A wardrobe drawer for 25 kg needs a left side that joins its front, back and bottom and carries its runner. Depths are from the rear of the drawer front, heights from the side's lower edge.

- Front: on a line 9 mm from the outer face, a bolt projects 34 mm at height 104, and 8 mm dowels 19 mm at heights 40 and 72. A cam 15 mm across and 13 high catches the bolt from inside.
- Back: an 18 mm board between the sides, its rear face at depth 450. Countersunk 4 x 45 mm screws enter it at heights 35 and 105.
- Bottom: a 12 mm board, its underside at height 12, held along its edge.
- Runner: 45 mm high, centred at height 60 on the outer face. Its 3.5 mm screws enter 14 mm at depths 37, 197 and 357, and carry about 160 N.
- The upper edge receives a 1 mm band and finishes at height 130.
- Two drawers per wardrobe: 3,000 a year.

The side takes fittings from its front end and both faces, and only the bolt's hole may run into another, the cam's. An 18 mm melamine-faced MDF board, 450 x 129 mm, gives them room.

The bottom sits in a groove 12.6 mm wide and 8 deep, starting at height 12. That leaves 10 mm of board outside the groove and 12 mm below it to carry the load. The groove runs the full length, so the router cuts it in a straight line.

The cam bore is in the inner face, 34 mm from the front end. The runner pilots, 14.5 deep from outside, pass above the groove and leave 3.5 mm of board. At the rear, two countersunk holes run right through, 9 mm from the end, into the middle of the back board.

Sawing comes first, then the router, then a jig for the remaining holes.

CAD program (CadQuery, mm):

```python
"""Left drawer side."""

import cadquery as cq

BOARD = 18
EDGING_T = 1
PITCH, FIRST_ROW = 32, 37
CAM_D, CAM_H, CAM_REACH = 15, 13, 34
DOWEL_D, DOWEL_L, DOWEL_IN, DOWEL_ROOM = 8, 30, 11, 1  # room at each end
CAM_BORE = (CAM_D, CAM_H + 0.5)
BOLT_BORE = (8, 30)
DOWEL_EDGE = (DOWEL_D, DOWEL_L - DOWEL_IN + DOWEL_ROOM)
SCREW_PILOT = (2.5, 14.5)
RUNNER_Z = 60
SLIDER_SCREW_Y = [FIRST_ROW + n * PITCH for n in (0, 5, 10)]
BOX_L = 450
BOX_H = 130
BOX_CAM_Z = 104
BOX_SCREW_Z = (35, 105)
BOX_DOWEL_Z = (BOX_CAM_Z - 2 * PITCH, BOX_CAM_Z - PITCH)
GROOVE_W = 12.6
GROOVE_D = 8
GROOVE_Z = 12

front = cq.Workplane("XZ")
inside = cq.Workplane("YZ", origin=(BOARD / 2, 0, 0))
outside = cq.Workplane("ZY", origin=(-BOARD / 2, 0, 0))

groove = cq.Workplane(origin=(BOARD / 2 - GROOVE_D, 0, GROOVE_Z)).box(
    GROOVE_D, BOX_L, GROOVE_W, centered=False
)

side = (
    cq.Workplane()
    .box(BOARD, BOX_L, BOX_H - EDGING_T, centered=(True, False, False))
    .cut(groove)
    .copyWorkplane(front)
    .pushPoints([(0, BOX_CAM_Z)])
    .hole(*BOLT_BORE)
    .copyWorkplane(inside)
    .pushPoints([(CAM_REACH, BOX_CAM_Z)])
    .hole(*CAM_BORE)
    .copyWorkplane(front)
    .pushPoints([(0, z) for z in BOX_DOWEL_Z])
    .hole(*DOWEL_EDGE)
    .copyWorkplane(outside)
    .pushPoints([(RUNNER_Z, y) for y in SLIDER_SCREW_Y])
    .hole(*SCREW_PILOT)
    .copyWorkplane(outside)
    .pushPoints([(z, BOX_L - BOARD / 2) for z in BOX_SCREW_Z])
    .cskHole(4 + 0.5, 2 * 4, 90)
)

result = side
```
